Two leaf chains lift the stacker's forks, each over a wheel at the top of the moving mast. Design that wheel: 400 a year.

Datum is the wheel's axis and mid-plane. The chain is a BL544 of 15.875 pitch; allow 16 for its depth. It wraps half-way round, and the middle of its depth must run at a radius of 60. Tension is 7.5 kN, so the wheel pushes on its bearing with 15 kN, at about 9 rpm and with many starts and stops.

The bearing is a sealed 3206, 30 x 62 x 23.8, centred on the mid-plane. Its inner ring is clamped between collars of 40 diameter that stand still. The wheel must not creep on the outer ring or wander off it. A steel plate stands 22 from the mid-plane on one side, another wheel 23 on the other, and a plate 75 above the axis.

The chain's plates bear on the tread edge-on under 7.5 kN, so I use 42CrMo4 bar that is already hardened and tempered. Nothing has to be heat-treated after turning, and nothing distorts.

Half the depth allowed for the chain is 8, which puts the tread at a radius of 52. Two flanges, 5 thick and 124 across, keep the chain on it with 24 between them. The wheel is 34 wide and stays 5 clear of the plate beside it.

The load turns relative to the outer ring, which makes a loose ring creep. The load is heavy too: 15 kN is about half of the bearing's dynamic rating of 30 kN. The seat is therefore bored to N7, 61.961 to 61.991, and drawn at 61.99; M7 could leave the ring 0.013 loose. Even N7 leaves 0.004 when the largest bore meets the smallest ring, 61.987, so a ring that slips in by hand is fixed with retaining compound. On one side the bearing meets a shoulder with a 55 bore, wide enough for the 40 mm collar. On the other a circlip sits in a 65 mm groove. Tread, seat and groove are turned in one chucking, so the chain runs true. Some 19 mm of steel remains between groove and tread.

CAD program (build123d, mm):

```python
"""Sheave."""

import math
from functools import cache
from build123d import *

SHEAVE_R = 60
CHAIN_D, SHEAVE_W = 16, 34
SHEAVE_BEARING = (30, 62, 23.8)               # 3206
Z = Vector(0, 0, 1)


def corner_edges(points, closed, shift=0):
    """Lines through points (x, y) or (x, y, radius), rounded at those with a radius, and shifted to the left."""
    spots, path = [Vector(p[0], p[1]) for p in points], []
    for k, p in enumerate(spots):
        first, last = k == 0 and not closed, k == len(spots) - 1 and not closed
        a = (spots[k + 1] - p if first else p - spots[k - 1]).normalized()
        b = a if last else (spots[(k + 1) % len(spots)] - p).normalized()
        p = p + (Z.cross(a) + Z.cross(b)) * (shift / (1 + a.dot(b)))
        if len(points[k]) == 2:
            path.append([p])
            continue
        turn = math.atan2(a.cross(b).Z, a.dot(b))
        radius = points[k][2] - math.copysign(1, turn) * shift
        run = radius * math.tan(abs(turn) / 2)
        path.append([p - a * run, p + (b - a).normalized() * (radius / math.cos(turn / 2) - radius), p + b * run])
    edges = []
    for here, there in zip(path, path[1:] + [path[0] if closed else None]):
        if len(here) == 3:
            edges.append(Edge.make_three_point_arc(*here))
        if there and (there[0] - here[-1]).length > 1e-6:
            edges.append(Edge.make_line(here[-1], there[0]))
    return edges


def upward(edges):
    face = Face(Wire(edges))
    return face if face.normal_at().Z > 0 else -face


def outline(points):
    return upward(corner_edges(points, True))


def section(profile):
    """The half section (radius, z) of a round piece, to revolve about Z."""
    return Plane.XZ * outline(profile)


def groove_profile(bore, width, tread, rim, flange):
    """A flanged wheel: from its bore at -z round the outside to its bore at +z."""
    z = width / 2
    return [(bore[0], -z), (rim, -z), (rim, flange - z), (tread, flange - z), (tread, z - flange), (rim, z - flange), (rim, z), (bore[1], z)]


SEAT_R, SEAT_Z = (SHEAVE_BEARING[1] - 0.012) / 2, SHEAVE_BEARING[2] / 2   # N7, between a shoulder and a circlip: the outer ring turns under a heavy load
CLIP_R, CLIP_W = 32.5, 2.15   # DIN 472 groove for a 62 bore
SHEAVE = groove_profile((27.5, SEAT_R), SHEAVE_W, SHEAVE_R - CHAIN_D / 2, 62, 5) + [(SEAT_R, SEAT_Z + CLIP_W), (CLIP_R, SEAT_Z + CLIP_W), (CLIP_R, SEAT_Z), (SEAT_R, SEAT_Z), (SEAT_R, -SEAT_Z), (27.5, -SEAT_Z)]


@cache
def make_sheave():
    with BuildPart() as sheave:
        revolve(section(SHEAVE))
    return sheave.part


result = make_sheave()
```
